Three sauce nozzles have to hang beside the topping funnel of an ice cream kiosk. Design the piece that holds them.
- Datum: the axis of the funnel's splash sleeve, a stainless tube of 96 mm outside diameter.
- The nozzles are stainless tubes, 5 mm outside and 20 mm long. They stand upright, 75 mm to the left of the datum, in a row from front to back at 12 mm pitch, with the middle one level with the axis.
- Their lower ends are level with the sleeve's. Filled cups pass below, so nothing may hang lower.
- Soft hoses push onto the upper ends by hand: about 30 N down.
- To the left there is free room out to 150 mm.
- Sauce drips on it; it is washed in place and must have no crevices. 300 a year.

Sugar collects in every screw head and gap, so this is a plain plate that is welded to sleeve and nozzles: stainless 304, 2 mm, cut by laser in one pass.

One edge is an arc of 48.05 mm radius. It hugs the 48 mm sleeve with just enough play for the weld, and it sets the nozzles' distance without a jig measurement. Three 5.2 mm holes locate the tubes at their 12 mm pitch.

The plate is 44 mm wide and reaches 85 mm from the sleeve's axis. That leaves about 7 mm of metal round the outer holes and between neighbours, enough to weld thin tubes without burning through.

A push of 30 N acts 27 mm from the sleeve: 0.8 N m. Over the 44 mm width less three holes, the modulus is 28.4 x 2² / 6 = 19 mm³, so even that full moment gives only 43 MPa. Outer corners have a 5 mm radius.

CAD program (build123d, mm):

```python
"""Sauce clip."""

from build123d import *

CUT = Mode.SUBTRACT
SAUCE_X = 70
TOPPING_X = 145
SLEEVE_D = 96
NOZZLE_D = 5
SAUCE_NOZZLES = [(SAUCE_X - TOPPING_X, y) for y in (-12, 0, 12)]


def field(u0, u1, v0, v1, r=0, mode=Mode.ADD):
    """A rectangle in the current sketch, by its edges."""
    frame_of(u1 - u0, v1 - v0, r, ((u0 + u1) / 2, (v0 + v1) / 2), mode)


def frame_of(w, h, r=0, at=(0, 0), mode=Mode.ADD):
    """A rectangle in the current sketch, by its middle."""
    with Locations(at):
        RectangleRounded(w, h, r, mode=mode) if r else Rectangle(w, h, mode=mode)


def discs(d, points, mode=Mode.ADD):
    with Locations(*points):
        Circle(d / 2, mode=mode)


def holes(d, points):
    discs(d, points, CUT)


with BuildPart() as clip:
    with BuildSketch():
        field(SAUCE_X - TOPPING_X - 10, -30, -22, 22, 5)
        Circle(SLEEVE_D / 2 + 0.05, mode=CUT)
        holes(NOZZLE_D + 0.2, SAUCE_NOZZLES)
    extrude(amount=2)

result = clip.part
```
